- Closes the gap in a motor well's cover, under the motor's power plug, and lets the lead through.
- Datum: motor axis, x towards the plug; z = 0 on the arm's deck.
- Motor flank: x = 65 mm.
- Main cover: leaves a gap from y = -35 to 35 mm, and stands 0.8 mm off the motor.
- Ledge: 3 mm below the deck, from radius 97 to 109.5 mm, with M4 threads at x = 99.5, y = ±26.7 mm.
- Lead: 8 mm thick, rising at x = 86 mm. Its slit rubber grommet is 12 mm wide, grips a 3 mm edge and reaches to 0.8 mm from the motor.
- The plug, Ø36 mm along x, is already fitted; its outlet ends 10 mm above the deck. The cover must go in beneath it.
- No load. Oil mist; no 1 mm probe may enter.
- 200 a year.

Since the plug stays on, the cover cannot drop over the lead. It has to slide in from the side. I therefore cut a 12 mm slot, open towards the motor, with a round end centred on x = 86 mm. The plate passes round the lead, and the grommet fills the slot up to 0.8 mm from the motor.

The plate is 3 mm thick to lie flush in the ledge and to suit the grommet's groove. It is 69 mm wide and starts at x = 65.5 mm, which leaves 0.5 mm to the main cover and to the motor, under the 1 mm limit. Gaps of 0.8 mm would miss that limit where they meet, at the motor and y = ±35 mm: a circle of radius r touches the motor and both covers' corners when (0.8 - r)² + 0.4² = r², so r = 0.5 mm. That would let a 1.0 mm probe in, and tumbled corners widen the opening. With gaps of 0.5 mm the opening where they meet is 0.8 mm, or 0.9 mm if tumbling rounds both corners to 0.3 mm. Its outer edge is an arc of radius 109 mm.

Two countersunk M4 screws sit beside the plug, so a driver reaches them straight from above. It is laser-cut aluminium 5052, tumbled and painted.

The part in OpenSCAD (millimetres):

```openscad
// Lead cover. Here z = 0 is its underside, 3 mm below the arm's deck.

$fn = 96;

CAP_T = 3;
WELL_COVER_D = 218;
WELL_COVER_CIRCLE = 206;
LEAD_COVER_W = 70;
COVER_GAP = 0.5;  // to the motor and the main cover: at 0.8, a 1 mm probe would enter where the gaps meet
POWER_GROMMET_X = 86;
POWER_GROMMET_W = 12;
SCREW_D = 4;
CLEARANCE = 4.5;
COUNTERSINK = 2.24;  // ISO 10642: head over thread
FRAME_SIZE = 130;  // the servo motor's square face
LEAD_COVER_ANGLE = 15;  // of each screw from the X axis
eps = 0.01;

motor_side = FRAME_SIZE / 2 + COVER_GAP;

// A countersunk through hole, from its mouth at z = 0 down
module countersunk_hole(depth) {
    rim = COUNTERSINK * SCREW_D / 2 + 0.05;
    core = CLEARANCE / 2;
    rotate_extrude()
        polygon([
            [0, 0.5], [rim, 0.5], [rim, 0],
            [core, core - rim], [core, -depth - eps], [0, -depth - eps]
        ]);
}

// The power grommet's slot, open toward the motor.
module lead_slot() {
    translate([POWER_GROMMET_X, 0])
        circle(d = POWER_GROMMET_W);
    translate([motor_side - eps, -POWER_GROMMET_W / 2])
        square([POWER_GROMMET_X - motor_side + eps, POWER_GROMMET_W]);
}

// It slides in under the fitted plug and closes the well cover's gap; its screws lie beside the plug
module lead_cover_blank() {
    width = LEAD_COVER_W - 2 * COVER_GAP;
    difference() {
        intersection() {
            circle(d = WELL_COVER_D, $fn = 360);
            translate([motor_side, -width / 2])
                square([WELL_COVER_D, width]);
        }
        lead_slot();
    }
}

difference() {
    linear_extrude(CAP_T)
        lead_cover_blank();
    for (a = [-LEAD_COVER_ANGLE, LEAD_COVER_ANGLE])
        rotate([0, 0, a])
            translate([WELL_COVER_CIRCLE / 2, 0, CAP_T])
                countersunk_hole(CAP_T);
}
```
